A satellite antenna has to stand at the top of a rover's mast with a free view of the sky. Design what joins the two, and close the mast against rain while you're there.

From the centre of the mast's top:
- Mast: square aluminium tube, 20 mm outside, 2 mm wall, no holes near the top.
- Antenna: 16 mm diameter, 66 mm long, 20 g. At least 55 mm of it must rise above the mast. A 4 mm cable leaves the middle of its foot and hangs down outside the mast, on the front side.

A branch may push sideways on the mast's top with 90 N. Sun, rain, 0 to 35 °C. Quantity: one a year.

The cable hangs outside, so the antenna goes in front of the tube, not on top of it: 23 mm forward and 4 mm to the left of the mast's axis. One printed piece joins a square cap to a round cup. PA12 powder printing needs no tool for this shape; the piece is dyed and glued on.

The cap has 2 mm walls and a 2 mm roof, and reaches 36 mm down the mast with 0.25 mm of play each side. A 90 N push at the mast's top presses hardest at the cap's upper end, with four times the mean over 36 x 20 mm: 4 x 90 / 720 = 0.5 MPa, still little for PA12 and glue.

The cup is 22 mm across and surrounds the antenna's lowest 14 mm with 0.25 mm of play each side, so the antenna is glued in. Its seat lies 2 mm below the mast's top, so 64 mm of antenna stands above it. Below the seat a 10 mm hole leads the cable straight down through a sleeve 50 mm long. A 12 mm wide web ties cup and cap together.

The part in OpenSCAD (millimetres):

```openscad
// Mast head. Caps the mast and holds the antenna in front of it; the mast's top is at z = 0.

$fn = 96;

PRINT_PLAY = 0.25;  // a side, where a printed piece fits another

MAST_W = 20;
TIP_AT = [4, -23];
TIP_D = 16;
TIP_SEAT = -2;

half = MAST_W / 2 + PRINT_PLAY;
eps = 0.01;

module along_z(start, end) {
    translate([0, 0, start])
        linear_extrude(height = end - start)
            children();
}

module panel(u0, u1, v0, v1, radius = 0) {
    if (radius > 0)
        offset(r = radius)
            offset(delta = -radius)
                panel(u0, u1, v0, v1);
    else
        translate([u0, v0])
            square([u1 - u0, v1 - v0]);
}

module disc(diameter, at = [0, 0]) {
    translate(at)
        circle(d = diameter);
}

module head() {
    difference() {
        union() {
            along_z(-36, 2) panel(-half - 2, half + 2, -half - 2, half + 2, 2);
            along_z(-52, TIP_SEAT + 14) disc(TIP_D + 6, TIP_AT);
            along_z(-36, 0) panel(TIP_AT[0] - 8, TIP_AT[0] + 4, TIP_AT[1], -half);
        }
        along_z(-52, 0) panel(-half, half, -half, half);
        along_z(TIP_SEAT, TIP_SEAT + 14 + eps) disc(TIP_D + 2 * PRINT_PLAY, TIP_AT);
        along_z(-52 - eps, TIP_SEAT + eps) disc(10, TIP_AT);
    }
}

head();
```
